- Needed: 3,000 a year, for the rotor of a small motor with its magnets inside the ring.
- The ring holds the magnets and closes their magnetic circuit.
- Datum: the shoulder of the rotor's cap, z = 0, with z running away from the cap.
- Cap: 49 mm rim at the shoulder; a 46.56 mm spigot enters the ring by 3.5 mm, the last 0.8 mm of it as fingers between the magnets.
- Magnets: 28 arcs of alternating polarity, 3.8 mm wide, outer radius 23.27 mm, from z = 2.7 to 17.7. Their field is about 0.9 T at most.
- A fixed rim of 49 mm diameter begins at z = 19.5; the ring must not touch it.
- The motor may take up 55 mm in diameter.
- Peak torque through the ring is 0.42 N m, at up to 660 rpm.
- Dry air, -10 to 80 °C.

The ring has to conduct flux, which rules out aluminium. Mild steel S235 does it, with paint against rust on the outside only. The bore stays bare, since paint there would take up the room for the spigot and the adhesive.

Half the flux of each 3.8 mm pole turns into the wall on either side. A 1.2 mm wall therefore carries 1.9 / 1.2 = 1.6 times the magnets' field, or about 1.4 T, which mild steel takes without saturating. The outside is then 49 mm, flush with the cap.

The 46.6 mm bore leaves 0.03 mm for adhesive behind the magnets and 0.02 mm a side round the spigot. Torque is no problem for the wall: 0.42 N m at a radius of 23.3 mm is only 18 N.

At 19 mm long, the ring covers the magnets with 1.3 mm to spare at the open end and clears the fixed rim by 0.5 mm. It is turned from tube. Chamfers of 0.3 mm at both ends of the bore lead in the spigot and magnets.

The part in build123d (millimetres):

```python
"""Rotor ring. The steel return path for the magnets' flux."""

from build123d import *

OUTER_D = 49
EDGE = 0.1
LEAD_IN = 0.3
RING_H = 19
RING_BORE = 46.6


def half_section(*corners):
    """The sketch of a turned piece from its corners: (diameter, z), or (diameter, z, chamfer)."""
    with BuildSketch(Plane.XZ) as section:
        with BuildLine():
            Polyline([(d / 2, z) for d, z, *_ in corners], close=True)
        make_face()
        for d, z, size in (c for c in corners if len(c) == 3):
            chamfer(section.vertices().sort_by_distance((d / 2, z))[0], size)
    return section.sketch


with BuildPart() as ring:
    revolve(half_section((RING_BORE, 0, LEAD_IN), (OUTER_D, 0, EDGE), (OUTER_D, RING_H, EDGE),
                         (RING_BORE, RING_H, LEAD_IN)), Axis.Z)

result = ring.part
```
